A breaker pole sends its 250 A out to the load cable through this conductor, which also passes through a current transformer. Distances run from the terminal bolt's axis toward the breaker's middle.

Requirements:

- Take an M8 bolt and a lug up to 22 mm wide. The case ends 10.5 mm outside the bolt; its recess is 22.7 mm wide.
- Lie on a flat ledge, held by an M4 screw from below at 12.7 mm. The channel there is 20.7 mm wide.
- Pass through the transformer's tunnel, 16.2 x 5.2 mm, from 21.5 to 38.4 mm. The finished transformer is slid on from the inner end.
- Offer its underside from 38.5 to 44.5 mm to a copper braid 16 mm wide, which is welded on.
- Stay below 3.5 A/mm² between terminal and braid.
- 180,000 a year, at low cost.

All the interfaces lie on one level, so the strap can stay flat: one blank of 5 mm copper, stamped and silver plated, with no bends.

The tunnel sets the inner part at 16 x 5 mm. That is 80 mm², or 3.1 A/mm², with 0.1 mm of room all round. This width continues to the inner end, so the transformer slides on, and the braid gets a flat seat of its own width.

At the M4 screw the strap is 20 mm wide. The 4 mm hole leaves 16 mm, so the section is still 80 mm². The screw threads into the strap itself, which saves a nut; 4.5 mm of engagement gives about six turns.

Toward the terminal it widens to 22 mm under the lug, with an 8.5 mm hole for the bolt. Rounded shoulders join the three widths.

The part in CadQuery (millimetres):

```python
"""Load strap. y = 0 is the breaker's middle, and the terminal bolt's axis is at y = -72; the underside is z = 0."""

import cadquery as cq

LENGTH = 165
END = LENGTH / 2
RECESS_Y = 62.2
PAD_W = 22
LOAD_T = 5
BOLT_Y = 72
BOLT_HOLE = 8.5
LINE_W = 20
NECK_W = 16
NECK_Y = (-51, -27.5)
LOAD_SCREW_Y = -59.3


def mirrored(half):
    """The whole of an outline that is symmetric about x = 0."""
    return half + [(-x, y) for x, y in reversed(half)]


def corners_between(y0, y1):
    """Selects the upright edges whose centres lie between y0 and y1."""
    return cq.selectors.BoxSelector((-PAD_W, y0, 0), (PAD_W, y1, LOAD_T))


LOAD_STRAP = mirrored([
    (PAD_W / 2, 0.5 - END),
    (PAD_W / 2, -RECESS_Y - 3),
    (LINE_W / 2, -RECESS_Y),
    (LINE_W / 2, NECK_Y[0] - 3),
    (NECK_W / 2, NECK_Y[0] - 0.5),
    (NECK_W / 2, NECK_Y[1]),
])
thickness = LOAD_T
holes = [(0, -BOLT_Y, BOLT_HOLE), (0, LOAD_SCREW_Y, 4)]

piece = cq.Workplane("XY").polyline(LOAD_STRAP).close().extrude(thickness)
piece = piece.edges("|Z").edges(corners_between(-RECESS_Y - 3.5, -RECESS_Y + 0.5)).fillet(3)
piece = piece.edges("|Z").edges(corners_between(NECK_Y[0] - 3.5, NECK_Y[0])).fillet(2)
piece = piece.edges("|Z").edges("<Y or >Y").fillet(1.5)

for x, y, d in holes:
    piece = piece.faces(">Z").workplane(origin=(0, 0, 0)).pushPoints([(x, y)]).hole(d)

result = piece
```
